This is the part of a hand crank that the user holds, often for an hour at a time, next to rollers at about 150 °C. It must stay comfortable in a bare hand and turn freely, so that it does not rub the palm.

It runs on a fixed steel spindle 8 mm in diameter. Datum: the crank's outer face, where the spindle starts. A riveted cap, 13.6 mm across, closes the spindle 80 mm from there. The crank's eye behind the grip is 20 mm across. The grip circles 52 mm from an axis that is 84 mm above the table, and fingers need 18 mm of room beneath it.

The hands may be damp with starch. We need 3,000 a year.

Wood carries little heat from the crank, so the grip is beech, with its grain along the axis, varnished against damp hands. It is drilled first and then turned between chuck and centre, which keeps the outside true to the bore.

The bore is 8.5 mm, for 0.5 mm of play on the spindle. The length is 79 mm, which leaves 1 mm between crank and cap, so it still turns freely if the wood swells a little.

The profile starts at 18 mm, just inside the crank's eye, and narrows to a neck of about 13 mm for thumb and forefinger. It swells to about 22 mm under the palm and ends at the cap's 13.6 mm. The widest part passes 84 − 52 − 11 = 21 mm above the table. The neck still has about 2.5 mm of wood round the bore.

The model, in CadQuery:

```python
"""Grip."""

import math

import cadquery as cq

GRIP_LENGTH = 79
GRIP = [(0, 0), (9, 0), (9, 4, 8), (5.9, 17, 50), (12.2, 63, 45), (6.8, GRIP_LENGTH), (0, GRIP_LENGTH)]
GRIP_BORE = 8.5


def outline(corners):
    sketch = cq.Workplane("XZ").moveTo(*corners[0])
    for before, corner, after in zip(corners, corners[1:], corners[2:]):
        if len(corner) == 2:
            sketch = sketch.lineTo(*corner)
            continue
        x, y, radius = corner
        point = cq.Vector(x, y)
        back = (cq.Vector(*before[:2]) - point).normalized()
        ahead = (cq.Vector(*after[:2]) - point).normalized()
        reach = radius / math.tan(back.getAngle(ahead) / 2)
        start = point + back * reach
        end = point + ahead * reach
        sketch = sketch.lineTo(start.x, start.y).tangentArcPoint((end.x, end.y), relative=False)
    return sketch.lineTo(*corners[-1]).close()


def turned(corners):
    return outline(corners).revolve(360, (0, 0), (0, 1))


grip = turned(GRIP).faces(">Z").workplane(origin=(0, 0, 0)).hole(GRIP_BORE)

result = grip
```
